A two-bladed folding propeller has each blade on an 8 mm shoulder screw, 37 mm either side of the rotor's axis. The lower hub holds the foot of each screw; this part must hold the top, so that the screw isn't bent like a lone post. The blade's pull at full speed is about 3.7 kN, of which about 1.8 kN comes here, outward at each pivot. The part lies on the hub's 40 mm square block and shares its four M4 screws on a 30 mm circle, at 45 degrees to the line through the pivots. The screw's 20 mm shoulder ends 3 mm above the block, and its 13 mm head closes on it there. Blades swing 90 degrees each way and rise further out, so outside the block's outline stay within 16 mm of the line through the pivots, and end within 16 mm beyond them. It flies in spray. 1,800 a year.

The two pulls are equal and opposite, so a flat strap between the pivots cancels them in plain tension. The screw's shoulder asks for 3 mm of thickness. In 6061-T6 that gives 1.8 kN / (8 x 3) = 75 MPa in bearing, and across the hole, with 16 x 3 mm left, about 38 MPa.

The ends are 24 mm wide and round, 12 mm about each pivot, and so stay clear of the rising blades. The middle widens to 40 mm square to match the block, with 5.5 mm fillets where the two meet. An 18 mm hole opens the centre.

The outline and M4 clearance holes are laser cut, which needs no tool. A laser edge is too rough and tapered for a pivot, so those two holes are drilled and reamed to 8.03 mm in a jig. Tumbling rounds the edges, and anodising guards against spray.

The model, in CadQuery:

```python
"""Propeller plate."""

import math
import cadquery as cq

CLEAR = {3: 3.4, 4: 4.5, 5: 5.5, 6: 6.6}
SIDES = (1, -1)
PROP_PCD, PIVOT_X, PIVOT_D, HUB_ARM_R, HUB_BLOCK, HUB_BLOCK_R, HUB_BORE = 30, 37, 8, 12, 40, 10, 18
TOP_PLATE_T = 3


def polar(r, angle):
    return r * math.cos(math.radians(angle)), r * math.sin(math.radians(angle))


def ring_of(r, count, start=0):
    return [polar(r, start + 360 * k / count) for k in range(count)]


PROP_SCREWS = ring_of(PROP_PCD / 2, 4, 45)


def prop_blank():
    arms = cq.Workplane("XY").slot2D(2 * PIVOT_X + 2 * HUB_ARM_R, 2 * HUB_ARM_R).extrude(TOP_PLATE_T)
    block = cq.Workplane("XY").rect(HUB_BLOCK, HUB_BLOCK).extrude(TOP_PLATE_T).edges("|Z").fillet(HUB_BLOCK_R)
    return (
        arms.union(block)
        .edges("|Z")
        .filter(lambda e: abs(abs(e.Center().y) - HUB_ARM_R) < 0.01 and abs(e.Center().x) < PIVOT_X - 1)
        .fillet(5.5)
    )


PIVOTS = [(s * PIVOT_X, 0) for s in SIDES]

result = (
    prop_blank()
    .faces(">Z")
    .workplane(origin=(0, 0, 0))
    .pushPoints(PROP_SCREWS)
    .hole(CLEAR[4])
    .pushPoints([(0, 0)])
    .hole(HUB_BORE)
    .pushPoints(PIVOTS)
    .hole(PIVOT_D + 0.03)
)
```
